Cables pass up through the oil-filled gear unit at a robot's base, and this tube keeps oil and cables apart. Heights are from the gear carrier's lower face. The carrier stands still and has a recess 102 mm across and 4 mm deep, then a 96 mm bore; a flat deck with a 72 mm hole closes the recess from below. A gear with a 92 mm bore turns round the tube at about 610 rpm, up to 193 mm. A lip seal for a 90 mm shaft sits in the turning column at 194 to 206 mm, and the column's top face lies at 224 mm, with a 92 mm opening. A 28 mm conduit and a 7 mm cable go through, and the column's well above may get wet. Yearly need: 600.

The lip seal fixes the outside at 90 mm, which also leaves 1 mm all round inside the spinning gear. I turn the sleeve from C45 with an 80 mm bore, so the wall is 5 mm and conduit and cable lie side by side with room to spare. Turning alone leaves a soft surface with a fine spiral, which wears under the seal's lip and can carry oil past it. So from 190 to 210 mm I also have the outside induction-hardened to at least 45 HRC and then plunge-ground to Ra 0.2 to 0.8 µm.

At the foot a collar 101.9 mm across and 3.9 mm thick drops into the carrier's recess. The deck below traps it with 0.1 mm of play, so it needs no screws. Above the collar, the gap to the 96 mm bore is 3 mm; an O-ring of 3.55 mm cord fits there, squeezed by 15 %, and stops oil from leaking down.

The top stands at 229 mm, 5 mm above the column's face, so that water lying there doesn't run down among the cables. On assembly this end goes up through the seal. A 1 mm chamfer is too small for the lip to slide over: it leaves the end 88 mm across, where a 90 mm seal needs about 85 mm, so the lip can catch and fold or tear. So the outside has a smooth taper, from 90 mm across at a height of 222 mm to 85 mm at the top, which is about 20° to the axis and leaves a rim of 2.5 mm.

The model, in CadQuery, has the taper, and gives the hardening and grinding in a comment:

```python
"""A1 sleeve."""

import cadquery as cq

PLAY = 0.05  # on the collar's radius; twice as much under the collar

SLEEVE = 90  # diameter
A1_CARRIER_Z = 226
SLEEVE_BOSS = (160, 450)
SLEEVE_COLLAR = (6, 4)  # stands out, thick
SLEEVE_TOP = SLEEVE_BOSS[1] + 5 - A1_CARRIER_Z
SLEEVE_BORE = 80
SLEEVE_TAPER = (2.5, 7)  # at the top, for the seal's lip: off the radius, high

bore, outside, collar, top = SLEEVE_BORE / 2, SLEEVE / 2, SLEEVE / 2 + SLEEVE_COLLAR[0] - PLAY, SLEEVE_TOP
taper, height = SLEEVE_TAPER

# Under the seal's lip, from z = 190 to 210, the outside is induction-hardened to at least 45 HRC, then plunge-ground to Ra 0.2 to 0.8 µm
profile = [
    (bore, 2 * PLAY),
    (collar, 2 * PLAY),
    (collar, SLEEVE_COLLAR[1]),
    (outside, SLEEVE_COLLAR[1]),
    (outside, top - height),
    (outside - taper, top),
    (bore, top),
]

result = cq.Workplane("XZ").polyline(profile).close().revolve(360, (0, 0), (0, 1))
```
